This is the body of an electric push-pull actuator in a robot's thigh, at 400 pieces a year. It carries 8.2 kN either way between a thrust bearing at its front and a rear cap. From the cap's joint face, along the axis:

- a bearing bracket of 51 mm diameter ends at 13.6 mm and needs a stop there
- a motor stator, 50 mm in diameter and 80 mm long, starts at 15.6 mm and is bonded in
- the thrust bearing, 47 mm outside and 9 mm wide, starts at 128.6 mm
- a ring with an M50 × 0.75 thread, 6 mm long, clamps the bearing from the front.

The cap has four M4 screws on a 59 mm circle, at 45° to the frame plates. These stand 60 mm apart, and the actuator swings between them.

Everything inside is round and must share one axis, so the housing is a turned tube, 143.6 mm long. It is bored in steps from both ends: 51 mm for the bracket, 50 for the stator, 43 between stator and bearing, 47 for the bearing and the M50 thread at the nose. The step from 51 to 50 stops the bracket, and the one from 43 to 47 takes the rod's push: 8,200 N on 283 mm² is 29 MPa.

The outside is 54 mm, which leaves a 2 mm wall over the stator. The thinnest section lies just ahead of the rear flange, round the 51 mm bore: its 247 mm² carry the full force at 33 MPa, so 7075 has ample reserve and the wall stays thin.

The bearing seat stops 1.5 mm short of the bearing's front face, so that the ring clamps the bearing before it runs out of thread. At the rear, a flange 10 mm thick gives the M4 screws their threads. It is milled to 55 mm square, to pass between the plates.

The part in build123d (millimetres):

```python
"""Thigh actuator housing."""

import math
from collections import namedtuple
from build123d import *

LEAD_IN = 0.5
M7 = -0.012
HEAD = {2: 3.8, 2.5: 4.5, 3: 5.5, 4: 7, 5: 8.5, 6: 10, 8: 13}  # ISO 4762, grade 12.9; every thread in metal takes threadlocker
X, Y, Z = Vector(1, 0, 0), Vector(0, 1, 0), Vector(0, 0, 1)
ADD, CUT, KEEP = Mode.ADD, Mode.SUBTRACT, Mode.INTERSECT


def polar(r, degrees):
    return r * math.cos(math.radians(degrees)), r * math.sin(math.radians(degrees))


def bolt_circle(d, count, start=0):
    return [polar(d / 2, start + 360 * k / count) for k in range(count)]


def outline(corners):
    """A sketch through corners (u, v), or (u, v, radius) where they are rounded."""
    with BuildSketch() as sketch:
        Polygon(*[c[:2] for c in corners], align=None)
        for u, v, radius in (c for c in corners if len(c) > 2):
            fillet(sketch.vertices().sort_by_distance((u, v, 0))[0], radius)
    return sketch.sketch


def oblong(u0, u1, v0, v1, radius=0):
    rounding = (radius,) if radius else ()
    return outline([(u, v, *rounding) for u, v in ((u0, v0), (u1, v0), (u1, v1), (u0, v1))])


def slab(axis, sketch, start, end, mode=ADD):
    """Extrudes a sketch along an axis. Its (u, v) are (y, z) along X, (x, z) along Y and (x, y) along Z."""
    plane = Plane.YZ.offset(start) if axis == X else Plane.XZ.offset(-start) if axis == Y else Plane.XY.offset(start)
    extrude(plane * sketch, amount=abs(end - start), dir=axis * math.copysign(1, end - start), mode=mode, clean=mode == ADD)


def spot(axis, uv, level):
    u, v = uv
    return Vector(level, u, v) if axis == X else Vector(u, level, v) if axis == Y else Vector(u, v, level)


def posts(axis, places, d, start, end, mode=ADD):
    """Round bosses along an axis."""
    way = axis * math.copysign(1, end - start)
    add([Solid.make_cylinder(d / 2, abs(end - start), Plane(spot(axis, p, start), z_dir=way)) for p in places], mode=mode, clean=mode == ADD)


def holes(axis, places, d, start, end):
    posts(axis, places, d, start, end, CUT)


def turned(profile, mode=ADD):
    """Revolves corners (diameter, z), or (diameter, z, chamfer), about Z."""
    with BuildSketch() as half:
        Polygon(*[(c[0] / 2, c[1]) for c in profile], align=None)
        for d, z, length in (c for c in profile if len(c) > 2):
            chamfer(half.vertices().sort_by_distance((d / 2, z, 0))[0], length)
    revolve((Plane.XZ * half.sketch).faces(), Axis.Z, mode=mode)


BEARINGS = {"685": (5, 11, 5), "6801": (12, 21, 5), "6802": (15, 24, 5), "6804": (20, 32, 7), "6004": (20, 42, 12),
            "QJ801": (12, 21, 5), "QJ805": (25, 37, 7), "QJ906": (30, 47, 9)}
CORD = 1.5
CORD_GAP = 1.2
BOARD = 1.6
BRIDGE_PITCH = 8.5
SPANNER_SLOT = 1.5


class Linear(namedtuple("Linear", "name size d m cap wall cell_m rod thread nut head stroke reach front rear stator magnets stack ring lead")):
    """An inverted roller screw actuator along Z, with its rear eye at z = 0. reach: eye to eye, fully retracted."""
    joint = property(lambda a: a.cap + a.wall + 3)  # where cap and housing meet
    board = property(lambda a: a.joint + 1.8 + CORD_GAP)
    board_d = property(lambda a: a.stator + 0.8)
    room = property(lambda a: a.stator + 1 - 2 * CORD)
    bracket = property(lambda a: a.board + BOARD)
    tail = property(lambda a: a.bracket + 4)  # rear end of the nut's journal
    heel = property(lambda a: a.tail + BEARINGS[a.rear][2])
    nose = property(lambda a: a.heel + 4 + a.stroke + a.head + 6)
    face = property(lambda a: a.nose + 0.2 + SPANNER_SLOT)  # of the retaining ring
    flats = property(lambda a: round(0.82 * a.rod, 1))
    collar = property(lambda a: a.nut + 0.3 * (BEARINGS[a.front][1] - a.nut))
    thrust = property(lambda a: a.nose - 6 - BEARINGS[a.front][2])
    coil = property(lambda a: a.heel + 2)
    lugs = property(lambda a: bolt_circle(a.d + a.m + 1, 4, 45))
    lug_d = property(lambda a: a.d + a.m + 2 + HEAD[a.m])
    power = property(lambda a: POWER_STAGE[a.size])
    pin = property(lambda a: a.power.pin)
    phases = property(lambda a: [(a.power.x, -a.power.pitch / 2), (a.power.x, a.power.pitch / 2), (-a.power.x, 0)])
    plug_r = property(lambda a: 13 if a.d > 30 else 6.5)
    pilot = property(lambda a: 6 if a.d > 30 else 4)  # of the load cell
    cell_grip = property(lambda a: a.wall - a.cell_m)
    cell_screws = property(lambda a: bolt_circle(a.pilot + 2 * a.cell_m + 2, 2))
    contact = property(lambda a: 2.1 if a.d > 30 else 1.1)
    clock = property(lambda a: 90 if a.name == "Elbow" else 0)  # of driver and cap, against the eye


THIGH_RAM = Linear("Thigh", "Heavy", 54, 4, 26, 8, 5, 15, 12, 30, 30, 90, 266, "QJ906", "6801", 50, 36, 80, 50, 5)
Stage = namedtuple("Stage", "pin sleeve x pitch pad")
POWER_STAGE = {"Heavy": Stage(2, 4, 20, 12, 8), "Middle": Stage(1.5, 3, 15.5, BRIDGE_PITCH, 5), "Light": Stage(0.6, 2, 8, 4, 0)}


def square_flange(a, start, end):
    half = (a.d + 1) / 2
    slab(Z, oblong(-half, half, -half, half), start, end, KEEP)


a = THIGH_RAM

seat, stop, lock = BEARINGS[a.front][1] + M7, BEARINGS[a.front][1] - 4, a.nose - 6
with BuildPart() as part:
    turned([(a.stator + 1, a.joint, 0.3), (a.lug_d, a.joint), (a.lug_d, a.joint + 2.5 * a.m), (a.d, a.joint + 2.5 * a.m), (a.d, a.nose, LEAD_IN),
            (a.ring, a.nose), (a.ring, lock - 1.5), (seat, lock - 1.5), (seat, a.thrust), (stop, a.thrust), (stop, a.coil + a.stack),
            (a.stator, a.coil + a.stack), (a.stator, a.heel), (a.stator + 1, a.heel)])
    square_flange(a, a.joint, a.nose)
    holes(Z, a.lugs, a.m, a.joint, a.joint + 2.5 * a.m)

result = part.part
```
